Design the body that ends a 35 mm² stranded copper cable and bolts it to a copper busbar. We need 500,000 a year, cheaply.

Take the bolt's axis, where it meets the bar's face, as datum. The bolt is M12, tightened to 40 N·m, with a washer 24 mm across that can shift 1 mm and must sit flat. The bar ends 20 mm from the datum, toward the cable. The cable enters 44 ± 1 mm from the datum. It is 13 mm across its insulation and must leave clear of the plane of the bar's face. On the other side there is room for 16 mm.

The strands measure 7 to 7.9 mm across. They are held by two crimps from a hexagon die, 10 mm across flats and 5 mm wide.

It carries 125 A, and 5 kA for one second, in damp indoor air. The cable may pull with 2.1 kN.

A round socket and a flat eye in one piece, at this price, point to tube with one end pressed shut. I use soft annealed ETP copper, which folds and crimps without cracking, and tin it against the damp.

The 8.2 mm bore clears the strands. With 12 mm tube, wall and strands make 95.3 mm², and the die closes them to 86.6 mm², a 9% squeeze. The 15.5 mm straight barrel takes both crimps, and a 60° cone at the mouth gathers the strands. The barrel rises by 4°, so that the insulation clears the plane of the bar's face by 0.6 mm.

The pressed end is 3.8 mm thick and 17.8 mm wide. Its flat starts 13 mm from the 13 mm hole's centre, which is the washer's radius plus its shift. The tip ends at 14 mm. Between flat and barrel, a 14.4 mm ramp closes the bore to a wedge that stops the strands.

Beside the hole, 16 mm² sees 130 MPa if the cable pulls on a loose bolt; a tight one holds by friction.

CAD program (FreeCAD, mm):

```python
"""Lug. Mouth toward -y, palm toward +y, contact face on z = 0. The brief's datum, on the bolt's axis, is at (0, 44.5, 0)."""

import FreeCAD as App
import Part
from FreeCAD import Vector
from math import asin, cos, pi, radians, sin, sqrt, tan

TUBE_D = 12  # the stock size next to 12.5
BORE_D = 8.2  # DIN 46235, 35 mm2
WALL = round((TUBE_D - BORE_D) / 2, 1)
BARREL_L = 15.5
LEAD_D, LEAD_ANGLE = 9.6, 60  # a cone that gathers the strands
RIM_BREAK = 0.2
LEAN, BEND_R = 4, 18  # the barrel rises from the contact face, so that the cable's insulation clears the plane of the bar's face
PALM_T = 2 * WALL
PALM_W = round(pi * (TUBE_D - WALL) / 2 + WALL, 1)
SEAM = 0.03  # between the leaves
FOLD_R, FOLD_FLAT = 2.3, 0.1
HOLE_D = 13  # DIN 46235, M12
HOLE_Y = 44.5
LENGTH = 58.5
TIP_R = 20
FOOT_Y = 31.5  # flat from here, for the ISO 7089 M12 washer of 24 with all its play
NECK_Y = FOOT_Y - 1.2 * TUBE_D
SHOULDER = [(22, 3.9, 5.2), (27, 2.3, 3.5)]  # y, and the fold's radii toward the roof and toward the floor
WEDGE_Y = FOOT_Y - 0.5  # the bore tapers shut here and stops the strands

X_AXIS = Vector(1, 0, 0)


def across(y, high):
    """The plane across the lug at y, with its origin in the middle of a section that stands on z = 0."""
    return App.Placement(Vector(0, y, high / 2), App.Rotation(X_AXIS, 90))


NECK = across(NECK_Y, TUBE_D)
MOUTH = (
    NECK
    * App.Placement(Vector(0, BEND_R, 0), App.Rotation(X_AXIS, -LEAN))
    * App.Placement(Vector(0, -BEND_R, BARREL_L), App.Rotation())
)


def pressed(y):
    """The tube's width and height at y."""
    share = min(max((y - NECK_Y) / (FOOT_Y - NECK_Y), 0), 1)
    return TUBE_D + share * (PALM_W - TUBE_D), TUBE_D + share * (PALM_T - TUBE_D)


def neck_circle(d):
    """A circle in eight arcs: the short ones spread into the shoulder's roof, flanks and floor."""
    ends = [quarter + side for quarter in range(0, 360, 90) for side in (-1, 1)]
    wire = Part.Wire([
        Part.makeCircle(d / 2, Vector(0, 0, 0), Vector(0, 0, 1), a, b)
        for a, b in zip(ends, ends[1:] + [ends[0] + 360])
    ])
    wire.Placement = NECK
    return wire


def outline(plane, half):
    """A symmetric section from its right half: the arc from floor to flank, then the arc from flank to roof."""
    a, b, c, d, e, f = [Vector(x, y, 0) for x, y in half]
    a2, b2, c2, d2, e2, f2 = [Vector(-x, y, 0) for x, y in half]
    wire = Part.Wire([
        Part.LineSegment(c, d).toShape(),
        Part.Arc(d, e, f).toShape(),
        Part.LineSegment(f, f2).toShape(),
        Part.Arc(f2, e2, d2).toShape(),
        Part.LineSegment(d2, c2).toShape(),
        Part.Arc(c2, b2, a2).toShape(),
        Part.LineSegment(a2, a).toShape(),
        Part.Arc(a, b, c).toShape(),
    ])
    wire.Placement = plane
    return wire


def rounded_rectangle(plane, wide, high, roof_r, floor_r):
    """A centred rectangle with its own corner radius at the roof and at the floor."""
    x, y = wide / 2, high / 2
    inset = 1 - sqrt(0.5)
    return outline(plane, [
        (x - floor_r, -y),
        (x - inset * floor_r, -y + inset * floor_r),
        (x, -y + floor_r),
        (x, y - roof_r),
        (x - inset * roof_r, y - inset * roof_r),
        (x - roof_r, y),
    ])


def palm_section():
    """The folds' arcs, cut off by the palm's two flat sides."""
    x, y = PALM_W / 2 - FOLD_R, FOLD_FLAT / 2
    angle = asin((PALM_T / 2 - y) / FOLD_R)
    upper = [(x + FOLD_R * cos(t), y + FOLD_R * sin(t)) for t in (0, angle / 2, angle)]
    lower = [(px, -py) for px, py in reversed(upper)]
    return outline(across(FOOT_Y, PALM_T), lower + upper)


def shoulder_and_palm():
    """The outside of the tube's pressed end, before the tip is trimmed."""
    sections = [neck_circle(TUBE_D)]
    for y, roof_r, floor_r in SHOULDER:
        wide, high = pressed(y)
        sections.append(rounded_rectangle(across(y, high), wide, high, roof_r, floor_r))
    palm = palm_section()
    shoulder = Part.makeLoft(sections + [palm], True, False, False, 8)
    return shoulder.fuse(Part.Face(palm).extrude(Vector(0, LENGTH, 0)))


def bend(d):
    """A round bar of diameter d along the bend, from the neck to the barrel."""
    disc = Part.Face(Part.Wire([Part.makeCircle(d / 2)]))
    disc.Placement = NECK
    return disc.revolve(Vector(0, NECK_Y, TUBE_D / 2 + BEND_R), Vector(-1, 0, 0), LEAN)


lug = shoulder_and_palm()

# Tip
waste = Part.makeBox(2 * PALM_W, LENGTH, 2 * TUBE_D, Vector(-PALM_W, LENGTH - TIP_R, -TUBE_D))
waste = waste.cut(Part.makeCylinder(TIP_R, 4 * TUBE_D, Vector(0, LENGTH - TIP_R, -2 * TUBE_D)))
lug = lug.cut(waste)

# The bore closes in a wedge, and runs on to the tip as the seam
seam = rounded_rectangle(across(WEDGE_Y, PALM_T), PALM_W - 2 * WALL, SEAM, SEAM / 3, SEAM / 3)
lug = lug.cut(Part.makeLoft([neck_circle(BORE_D), seam], True, False, False, 8))
lug = lug.cut(Part.Face(seam).extrude(Vector(0, LENGTH, 0)))

# Barrel with its lead-in
barrel = Part.makeCylinder(TUBE_D / 2, BARREL_L, Vector(0, 0, -BARREL_L))
rim = [e for e in barrel.Edges if e.CenterOfMass.z > -RIM_BREAK]
barrel = barrel.makeChamfer(RIM_BREAK, rim)
barrel = barrel.cut(Part.makeCylinder(BORE_D / 2, BARREL_L, Vector(0, 0, -BARREL_L)))
lead_l = LEAD_D / 2 / tan(radians(LEAD_ANGLE / 2))
barrel = barrel.cut(Part.makeCone(0, LEAD_D / 2, lead_l, Vector(0, 0, -lead_l)))
barrel = barrel.transformed(MOUTH.toMatrix())
lug = lug.fuse(bend(TUBE_D).cut(bend(BORE_D))).fuse(barrel)

# Bolt hole
lug = lug.cut(Part.makeCylinder(HOLE_D / 2, 2 * PALM_T, Vector(0, HOLE_Y, -PALM_T / 2)))

result = lug
Part.show(result)
```
